Between a stainless lifting band and the aluminium hull of an underwater vehicle lies a soft layer that gives grip and takes up tolerance, in sea water and on deck. The hull has a groove 196 mm in diameter and 21 mm wide; the band is 20 mm wide, is bent to 197.8 mm inside, is drawn up to 400 N by a bolt through its lower ears, which stand 8 mm apart, and leaves the hull 7.4° either side of the top, where a handle stands between its ears. Two bands share a 560 N lift, and 24 layers are needed a year.

A strip of 1 mm EPDM sheet gives the grip, but takes up hardly any tolerance: it stands sea water and sun, and needs no tool. The bolt presses the band on the rubber at 400 / (98 x 20) = 0.2 MPa. At its nominal size the band leaves 0.9 mm of room, but 0.2 MPa does not squeeze the rubber by that 0.1 mm: gripped on both faces, so thin and wide a strip can hardly bulge. Its shape factor is 20 / (2 x 1) = 10, which makes a long strip of 3 MPa rubber about 4/3 x 3 x (1 + 10²) = 400 MPa stiff, and it yields well under 0.01 mm. The band thus stops at about 198 mm inside, with its lower ears 3.14 x 0.2 = 0.6 mm further apart. That does no harm, as the grip comes from the bolt's pull; draw the bolt to 400 N, and not until the band measures 197.8 mm. But rubber that yields so little can't take up tolerance, and there the strip misses its brief. The gap between the lower ears must do that instead, and has the room: a sheet 0.2 mm too thick or too thin moves them by 6.28 x 0.2 = 1.3 mm.

The strip is 20 mm wide like the band, which leaves 0.5 mm to each shoulder of the groove. It is cut flat, about 593 mm long, and laid round the hull in one piece. It stays open for about 25 mm at the top, where the band leaves the hull for its ears, and runs on unbroken under the lower ears. The clamped band holds it, so it has no holes and needs no glue.

CAD program (CadQuery, mm):

```python
"""Band liner, as it lies round the hull: z runs along the hull's axis, and y points up, to the opening."""

import math
import cadquery as cq

BAND_W = 20
BAND_T = 3
BAND_SEAT_R = 98
LINER_T, LINER_SQUEEZE = 1, 0.1  # nominal: at 400 N in the lower bolt the rubber yields far less
BAND_R = BAND_SEAT_R + LINER_T - LINER_SQUEEZE
LINER_R = (BAND_SEAT_R + BAND_R) / 2
BAND_BEND_R = 3
BAND_FLAT = 3.5
HANDLE_T = 8


def band_wrap():
    """Angle from the top at which the band leaves the hull for its ear."""
    reach = BAND_R + BAND_T + BAND_BEND_R
    return math.degrees(math.atan2(BAND_FLAT, reach) + math.asin((HANDLE_T / 2 + BAND_T + BAND_BEND_R) / math.hypot(reach, BAND_FLAT)))


liner = (
    cq.Workplane("XZ")
    .moveTo(LINER_R, 0)
    .rect(LINER_T, BAND_W)
    .revolve(360 - 2 * band_wrap(), (0, 0, 0), (0, 1, 0))
    .rotate((0, 0, 0), (0, 0, 1), 90 + band_wrap())
)

result = liner
```
